- Locks a belt pulley to the pivot shaft of a camera head, and sets the head's position along its axis.
- Datum: the supporting arm's outer face; distances outward in mm.
- Shaft: 11.98 diameter, ending at 12.5, with a flat 5.4 from its axis between 7.5 and 12.5.
- Bearing: inner ring 12 × 14.9, outer end at 1.5; the hub must touch this ring and not the outer one, which starts at 15.4.
- Pulley: web from 5.8 to 7.3, bore 14.6, three 3.4 holes at radius 10.75, at 70°, 180° and 290° from the flat. Screws come from the arm side and reach 4.5 past the web.
- A cover begins 16 from the arm.
- Torque: 145 N mm in use, 3 N m when the head is forced by hand. It must come off with hand tools.
- 20,000 a year.

Nose, face and bore must be true to each other, so the hub is turned in one chucking, from aluminium 6061-T6, then drilled and tapped.

The nose is 14.5 mm across. It centres the pulley and runs on to 1.5 mm from the arm, where it meets the bearing's inner ring and stays clear of the outer one. The 12 mm bore leaves it 1.25 mm of wall.

Behind the pulley a flange 29 mm across and 6.5 mm thick holds three M3 threads, deeper than the 4.5 mm the screws need. It ends at 13.8 mm, inside the cover. The same thickness takes a radial M4 set screw, which presses on the shaft's flat at 10.55 mm. It sits 70° from the nearest pulley screws.

A set screw comes undone with a hex key, where a press fit would not. Its grip under 3 N m is the doubtful point and must be tested.

The model, in OpenSCAD:

```openscad
// Tilt hub.

$fn = 96;

M3 = 3;
WEB_TOP = 7.3;
BEARING_W = 5;
FRAME_X = 56;
TILT_BORE = 12;
BEARING_X = 52.5;
CUP_MOUTH = BEARING_X - FRAME_X;
TRUNNION_NECK_D = 14.5;
TRUNNION_BOLT_R = 10.75;
TILT_HUB_D = 29;
TILT_HUB_T = 6.5;
SET_SCREW_D = 4;
HUB_NOSE_Z = CUP_MOUTH + BEARING_W;
SET_SCREW_Z = WEB_TOP + TILT_HUB_T / 2;

BOLT_ANGLES = [70, 180, 290];  // uneven, so that the pulley goes on at one angle only

eps = 0.01;

module set_screw() {
    translate([0, 0, SET_SCREW_Z])
        rotate([0, 90, 0])
            cylinder(d = SET_SCREW_D, h = TILT_HUB_D);
}

module trunnion_screws() {
    for (a = BOLT_ANGLES)
        rotate(a)
            translate([TRUNNION_BOLT_R, 0, WEB_TOP - eps])
                cylinder(d = M3, h = TILT_HUB_T + 2 * eps);
}

module hub() {
    difference() {
        union() {
            translate([0, 0, HUB_NOSE_Z])
                cylinder(d = TRUNNION_NECK_D, h = WEB_TOP - HUB_NOSE_Z + eps);
            translate([0, 0, WEB_TOP])
                cylinder(d = TILT_HUB_D, h = TILT_HUB_T);
        }
        translate([0, 0, HUB_NOSE_Z - eps])
            cylinder(d = TILT_BORE, h = WEB_TOP + TILT_HUB_T - HUB_NOSE_Z + 2 * eps);
        trunnion_screws();
        set_screw();
    }
}

hub();
```
